Back half of a toy's two-thumb remote, 90 x 68 mm at the seam. Seam at z = 0, face up, nose at +y.
- Front shell: a lip 1.2 deep, set 1.1 inside the outline; pilots for 2 x 6 screws at (±36, -25) and (±7.3, 25.3).
- Circuit board: underside at z = -3.1. Support it near the middle, where a key passes on 30 N.
- Three LR03 cells (10.5 x 44.5 at most) side by side along x, pitch 10.8. Plate contacts 0.2 thick and 9.4 high, 9.2 or 20 wide, each with a 2 mm solder tag to the inside. On them a boss 0.6 high meets each cell's plus end, and a spring, 6.2 long when free, presses on each minus end.
- Door: 1.5 thick, flush, two tongues at -x, a 2 x 12 captive screw at (28.8, -7.5).
- Two shoulder keys, 12.4 x 6, centred at (±28.6, 23.5, -3.3) and facing 13 degrees outward of +y, need guides.
- A buzzer sounds through the -y edge.

Depth at most 23. 200,000 a year.

One moulding has to be housing, battery box and board support. I choose ABS with 2 mm outer walls, and keep every opening reachable from the front or the back so that the mould needs no slides.

The shoulder-key openings and seven sound slots are therefore notches open to the seam; the front shell closes them. The battery bay, contact slots, door recess and screw wells all open to the back.

The bay is about 32.6 mm wide for three cells that take at most 32.1 mm. Its floor at z = -6.2 has a passage for each contact's tag. Four pillars stand on that floor and meet the board at -3.1, so a hard key press goes into the shell.

The groove for the front lip has 0.18 mm of play. Ribs beside each shoulder notch stop the key from coming out. The shell is 18.5 mm deep.

The part in CadQuery (millimetres):

```python
"""Remote rear shell."""

from math import cos, radians, sin, tan
import cadquery as cq

DRAFT = 1


def lean(height, angle=DRAFT):
    return height * tan(radians(angle))


def both_sides(half):
    """An outline from its half at positive first coordinates."""
    return [*[(-a, b) for a, b in half], *reversed(half)]


def rectangle(width, height, at=(0, 0), radius=0):
    plan = cq.Workplane("XY", origin=(*at, 0))
    if radius:
        return plan.placeSketch(cq.Sketch().rect(width, height).vertices().fillet(radius).reset())
    return plan.rect(width, height)


def turned(profile, at=(0, 0)):
    """A solid of revolution about z, from (radius, z) corners."""
    return cq.Workplane("XZ").polyline(profile).close().revolve(360, (0, 0), (0, 1)).translate((*at, 0))


def post(radius, z0, z1, at=(0, 0), draft=DRAFT):
    """A round boss or core pin that narrows from z0 to z1."""
    return cq.Workplane(obj=cq.Solid.makeCone(radius, radius - lean(z1 - z0, draft), z1 - z0, cq.Vector(*at, z0)))


def upright(plan, z0, z1, draft=0):
    """A plan drawn from z0 to z1, narrowing on its way."""
    solid = plan.extrude(abs(z1 - z0), taper=draft)
    if z1 < z0:
        solid = solid.mirror("XY")
    return solid.translate((0, 0, z0))


def along_x(section, x0, x1):
    """A (y, z) section drawn along x."""
    return cq.Workplane("YZ", origin=(x0, 0, 0)).polyline(section).close().extrude(x1 - x0)


def across_y(side, half, middle=0):
    """An (x, z) side view drawn to each side of y = middle."""
    return cq.Workplane("XZ", origin=(0, middle, 0)).polyline(side).close().extrude(half, both=True)


def brick(x0, x1, y0, y1, z0, z1):
    return cq.Workplane("XY").box(x1 - x0, y1 - y0, z1 - z0, centered=False).translate((x0, y0, z0))


SHELL_WALL, LIP_H, REAR_DEPTH = 2, 1.2, 18.5
LIP_INSET, LIP_PLAY = 1.1, 0.18
SOUND_SLOTS, SOUND_SLOT_W, SOUND_SLOT_H = (-9, -6, -3, 0, 3, 6, 9), 1.6, 2.8  # in front of the buzzer
LOBE = [(17.7, -22), (24.7, -29), (32.3, -34.8), (37.2, -36.5), (41, -34.8), (44.1, -29.6), (45, -21), (44.2, -4.4), (42.1, 8.9), (38.4, 18.4),
        (33.5, 21.6), (22, 24.2), (14, 23.4), (8, 17), (7, 0), (11, -13)]
FRONT_CROWN = (28, 2)
REAR_CROWN, REAR_LEVELS = (32, -6), [(1, 0), (0.99, -3.5), (0.96, -8.5), (0.885, -13.3), (0.74, -16.8), (0.56, -REAR_DEPTH)]
DECK_EDGE = -22.4
NOSE = [(11.4, 31.2), (14.6, 25.3), (14.6, 10)]
KEY_PLAY = 0.5
KEY_FLOAT = 0.35  # between a key's flange and the shell, so that no switch is held down
SHOULDER, SHOULDER_ANGLE, SHOULDER_W, SHOULDER_H, SHOULDER_Z = (28.6, 23.5), 77, 12.4, 6, -3.3
PCB_TOP = -1.5
PCB_T = 1.6
SHELL_SCREWS = [(36, -25), (7.3, 25.3)]
DOOR_SCREW = (28.8, -7.5)
PCB_RESTS = [(7, -9), (17, 12)]
BIG_PILOT = 1.6
BIG_CLEAR = 2.3
SHELL_SEAT = -2.2
BAY_Y, BAY_HALF, BAY_END, BAY_FLOOR, BAY_WALL, DOOR_T = -0.8, 16.3, 24.25, -6.2, 1.2, 1.5
AAA_PITCH = 10.8
CONTACT_W = 9.6
TAG_W = 2
BRIDGE_CONTACT, END_CONTACT = AAA_PITCH + CONTACT_W, CONTACT_W  # width
CONTACT_ROWS = (AAA_PITCH / 2, -AAA_PITCH)  # of a bridge and an end contact, on the right end wall
DOOR_SCREW_L = 12
DOOR_BOSS_D, DOOR_BOSS_H, DOOR_PILOT_DEPTH = 4, 3.2, 8  # from the door's outside
DOOR_TONGUES = (-AAA_PITCH, AAA_PITCH)


def pair(point):
    return [point, (-point[0], point[1])]


def shoulder_places():
    """Each shoulder key's frame: the origin on its face, +x outward."""
    return [cq.Location(cq.Vector(side * SHOULDER[0], SHOULDER[1], 0), cq.Vector(0, 0, 1), 90 - side * (90 - SHOULDER_ANGLE)) for side in (1, -1)]


def lobe_wire(crown, share, inset, z=0):
    """A level section of one half of the body with its grip."""
    centre = cq.Vector(*crown, 0)
    points = [centre + (cq.Vector(*p, 0) - centre) * share for p in LOBE]
    normals = [(points[k - 1] - points[(k + 1) % len(points)]).normalized() for k in range(len(points))]
    points = [p + cq.Vector(n.y * inset, -n.x * inset, z) for p, n in zip(points, normals)]
    steps = [0]
    for a, b in zip(LOBE, [*LOBE[1:], LOBE[0]]):
        steps.append(steps[-1] + (cq.Vector(*b, 0) - cq.Vector(*a, 0)).Length)
    turn = 14  # the spline's joint lies inside the body
    points, steps = points[turn:] + points[:turn], steps[turn:-1] + [s + steps[-1] for s in steps[:turn + 1]]
    return cq.Wire.assembleEdges([cq.Edge.makeSpline(points, periodic=True, parameters=steps)])


def lobe(crown, levels, inset=0):
    """The body's half, or the room in it, which runs on past the seam."""
    way, last = (1 if levels[-1][1] > 0 else -1), len(levels) - 1
    sections = []
    for k, (share, z) in enumerate(levels):
        slope = radians(85 * (k / last) ** 1.4)
        sections.append(lobe_wire(crown, share, inset * cos(slope), z - way * inset * (sin(slope) if k else 1)))
    return cq.Workplane(obj=cq.Solid.makeLoft(sections))


def nose_plan(inset):
    half = [(NOSE[0][0] - 0.6 * inset, NOSE[0][1] - inset), (NOSE[1][0] - inset, NOSE[1][1] - 0.25 * inset), (NOSE[2][0] - inset, NOSE[2][1])]
    return cq.Workplane("XY").polyline(both_sides(half)).close()


def seam(inset, z0, z1):
    side = upright(cq.Workplane("XY").add(lobe_wire(FRONT_CROWN, 1, inset)).toPending(), z0, z1)
    deck = cq.Workplane("XY").polyline(both_sides([(22, 15), (22, DECK_EDGE + inset)])).close()
    return side.union(side.mirror("YZ")).union(upright(nose_plan(inset), z0, z1)).union(upright(deck, z0, z1))


def seam_notches():
    """The rear shell's notches for the shoulder keys and the buzzer's sound."""
    half = SHOULDER_W / 2 + KEY_PLAY / 2
    notch = along_x(both_sides([(half + lean(6.5), 0), (half, SHOULDER_Z - SHOULDER_H / 2 - KEY_PLAY / 2)]), -5, 2)
    slot = across_y(both_sides([(SOUND_SLOT_W / 2 + lean(SOUND_SLOT_H), 0), (SOUND_SLOT_W / 2, -SOUND_SLOT_H)]), 3, DECK_EDGE)
    return [*[cq.Workplane(obj=notch.val().moved(place)) for place in shoulder_places()], *[slot.translate((x, 0, 0)) for x in SOUND_SLOTS]]


def rear_body(inset):
    """The grips, the battery hump and the nose, or the room in them."""
    grip = lobe(REAR_CROWN, REAR_LEVELS, inset)
    top, bottom = 20.6 - inset, DECK_EDGE + inset
    hump = rectangle(2 * (28.5 - inset), top - bottom, (0, (top + bottom) / 2), 4 - inset)
    return (
        grip.union(grip.mirror("YZ"))
        .union(upright(hump, inset / 2, inset - REAR_DEPTH, 2))
        .union(upright(nose_plan(inset), inset / 2, inset - 9, 4))
    )


def door(play, z0, z1):
    plate = rectangle(2 * (BAY_END + BAY_WALL + play), 2 * (BAY_HALF + 0.9 + play), (0, BAY_Y), 1.5)
    width = 6.6 + 2 * play
    ear = cq.Workplane("XY", origin=(DOOR_SCREW[0] - 2, DOOR_SCREW[1], 0)).slot2D(4 + width, width)
    return upright(plate, z0, z1).union(upright(ear, z0, z1))


def battery_bay():
    """All that the rear shell leaves free from its back: door recess, bay, contact slots and screw holes."""
    mouth = DOOR_T - REAR_DEPTH
    span, lips = (BAY_END - 2, BAY_END + 1), BAY_END - 1.35
    bay = door(0.15, -REAR_DEPTH - 1, mouth)
    bay = bay.union(upright(rectangle(2 * lips, 2 * (BAY_HALF + 0.1), (0, BAY_Y)), mouth - 0.5, BAY_FLOOR, 0.6))
    for y, width in zip(CONTACT_ROWS, (BRIDGE_CONTACT, END_CONTACT)):
        side = [(BAY_END + 0.12, mouth - 0.5), (BAY_END, BAY_FLOOR), (BAY_END - 0.4, BAY_FLOOR), (BAY_END - 0.52, mouth - 0.5)]
        plate = [(y + v, z) for v, z in both_sides([(width / 2 - 0.07, BAY_FLOOR), (width / 2 + 0.05, mouth - 0.5)])]
        window = [(y + v, z) for v, z in both_sides([(width / 2 - 1, BAY_FLOOR), (width / 2 - 0.85, mouth - 0.5)])]
        contact = (
            across_y(side, width, y)
            .intersect(along_x(plate, *span))
            .union(along_x(window, span[0], BAY_END - 0.1))
            .union(brick(BAY_END - 1, BAY_END, y - TAG_W / 2 - 0.4, y + TAG_W / 2 + 0.4, BAY_FLOOR - 1, BAY_FLOOR + BAY_WALL))
        )
        for angle in (0, 180):
            bay = bay.union(contact.rotate((0, 0, 0), (0, 0, 1), angle).translate((0, BAY_Y, 0)))
    for y in (-AAA_PITCH / 2, AAA_PITCH / 2):
        bay = bay.cut(brick(-15, 15, BAY_Y + y - 0.5, BAY_Y + y + 0.5, BAY_FLOOR - 2.2, BAY_FLOOR))
    bay = (
        bay.union(post(DOOR_BOSS_D / 2 + 0.3, mouth - 0.5, DOOR_BOSS_H + 0.2 - REAR_DEPTH, DOOR_SCREW))
        .union(post(BIG_CLEAR / 2 + 0.08, mouth, DOOR_PILOT_DEPTH - REAR_DEPTH, DOOR_SCREW, 0.6))
        .union(post(BIG_PILOT / 2 + 0.08, mouth, DOOR_SCREW_L + 0.6 - REAR_DEPTH, DOOR_SCREW, 0.6))
    )
    for y in DOOR_TONGUES:
        bay = bay.union(brick(-BAY_END - BAY_WALL - 0.15, 0.3 - BAY_END, BAY_Y + y - 2.15, BAY_Y + y + 2.15, mouth - 0.5, mouth + 1.3))
    well = [(0, -20), (2.25, -20), (2.05, SHELL_SEAT), (BIG_CLEAR / 2, SHELL_SEAT), (BIG_CLEAR / 2, -0.6), (0, -0.6)]
    return [bay, *[turned(well, at) for screw in SHELL_SCREWS for at in pair(screw)]]


def rear_room():
    mouth = DOOR_T - REAR_DEPTH
    room = rear_body(SHELL_WALL).union(seam(LIP_INSET - LIP_PLAY, 0.5, -LIP_H - 0.1))
    box = rectangle(2 * (BAY_END + BAY_WALL + 0.25), 2 * (BAY_HALF + BAY_WALL + 0.2), (0, BAY_Y), 1)
    room = room.cut(upright(box, -REAR_DEPTH, BAY_FLOOR + BAY_WALL, DRAFT))
    room = room.cut(door(1.2, -REAR_DEPTH, mouth + 1.2))
    for radius, height in ((DOOR_BOSS_D / 2 + 1.5, DOOR_BOSS_H + 1.4), (2.35, DOOR_SCREW_L + 1.6)):
        room = room.cut(post(radius, -REAR_DEPTH, height - REAR_DEPTH, DOOR_SCREW))
    for rest in PCB_RESTS:
        for at in pair(rest):
            room = room.cut(post(1, BAY_FLOOR, PCB_TOP - PCB_T, at))
    for screw in SHELL_SCREWS:
        for at in pair(screw):
            room = room.cut(turned([(0, -20), (3.35, -20), (3.1, 0), (2.3, 0), (2.02, -0.6), (0, -0.6)], at))
    for place in shoulder_places():
        for side in (1, -1):
            rib = rectangle(2 * (2.2 - KEY_FLOAT / 2), 1.2, (KEY_FLOAT / 2 - 2, side * (SHOULDER_W / 2 + 0.9)))
            room = room.cut(cq.Workplane(obj=upright(rib, -14, -LIP_H - 0.2, 0.6).val().moved(place)))
    for y in DOOR_TONGUES:
        pocket = rectangle(2 * 1.03, 2 * 2.4, (-BAY_END - 2.1, BAY_Y + y))
        room = room.union(upright(pocket, BAY_FLOOR + 2, mouth - 0.1, 0.6))
    return room


def make_rear_shell():
    shell = rear_body(0).cut(rear_room())
    for tool in battery_bay() + seam_notches():
        shell = shell.cut(tool)
    return shell


result = make_rear_shell()
```
